- Ties the aluminium shell of an outdoor post to the steel pole inside it, and pulls the two together.
- Datum: the pole's axis, y to the back.
- Pole: 50 wide, 80 deep, corners rounded at 8 mm.
- Shell: inner back face at y = 60. Two M6 screws come through it from behind at x = ±41.
- Shell ribs press on a 10 mm rubber bumper on the pole's back; they should squeeze it by 2 mm when the screws are tight.
- Ledges in the shell begin at x = ±46, y = 48; keep in front of them.
- With its screws slack, it must slide down over the pole.
- Load: up to 675 N backward, shared by the two screws.
- Damp, unheated space.
- 8,000 a year.

A strap round the pole's front turns two screws at the back into a clamp. Folded as a hat section, it bears on the pole's front face and has 1 mm of play at each side.

At 8,000 a year a progressive die pays, so it is stamped from 3 mm galvanised strip, 50 mm high, with 3 mm inside bends.

The ears lie from y = 44 to 47, 1 mm ahead of the ledges. Their 8.7 mm holes take clinched M6 standoffs, 16 mm long, which seat on the shell's wall at y = 60. That fixes the squeeze of the bumper at 2 mm, however hard the screws are tightened, and gives them a thread that no hand has to hold.

Each ear bends under 338 N at 13.5 mm from its arm: 4.6 N·m on a 50 × 3 section, or 61 MPa. The squeezed bumper's force adds to this.

CAD program (OpenSCAD, mm):

```openscad
// Pole bracket.

$fn = 96;
eps = 0.01;

SIDES = [1, -1];
SHELL_WALL = 4;
BACK_Y = 106;
POLE_W = 50;
POLE_D = 80;
POLE_Y = 42;
BRACKET_T = 3;
BRACKET_H = 50;
BRACKET_X = 41;
STANDOFF_L = 16;
BRACKET_EAR = BACK_Y - SHELL_WALL - STANDOFF_L - POLE_Y;
BRACKET_END = 56;
BRACKET_PLAY = 1;
BRACKET_NUT_HOLE = 8.7;

function heading(a, b) = atan2(b.y - a.y, b.x - a.x);
function left(h) = [-sin(h), cos(h)];

// Arc around the corner b of a bend with middle radius r, moved left by o.
function bend(a, b, c, r, o) =
    let (
        h = heading(a, b),
        turn = atan2(cross(b - a, c - b), (b - a) * (c - b)),
        s = sign(turn),
        centre = b - r * tan(abs(turn) / 2) * [cos(h), sin(h)] + s * r * left(h),
        n = ceil($fn * abs(turn) / 360)
    )
    [for (i = [0 : n]) centre - (s * r - o) * left(h + turn * i / n)];

// One face of the sheet, at the distance o to the left of its middle line.
function side(points, r, o) =
    let (n = len(points))
    [
        points[0] + o * left(heading(points[0], points[1])),
        for (i = [1 : n - 2]) each bend(points[i - 1], points[i], points[i + 1], r, o),
        points[n - 1] + o * left(heading(points[n - 2], points[n - 1]))
    ];

// Section of bent sheet along its middle line; r is the inside radius.
module strip(points, t, r) {
    back = side(points, r + t / 2, -t / 2);
    polygon(concat(
        side(points, r + t / 2, t / 2),
        [for (i = [len(back) - 1 : -1 : 0]) back[i]]
    ));
}

x = (POLE_W + BRACKET_T) / 2 + BRACKET_PLAY;
front = -(POLE_D + BRACKET_T) / 2;
ear = BRACKET_EAR + BRACKET_T / 2;

difference() {
    linear_extrude(BRACKET_H, center = true)
        strip([[-BRACKET_END, ear], [-x, ear], [-x, front], [x, front], [x, ear], [BRACKET_END, ear]],
              BRACKET_T, BRACKET_T);
    for (s = SIDES)
        translate([s * BRACKET_X, BRACKET_EAR - eps, 0])
            rotate([-90, 0, 0])
                cylinder(d = BRACKET_NUT_HOLE, h = BRACKET_T + 2 * eps);
}
```
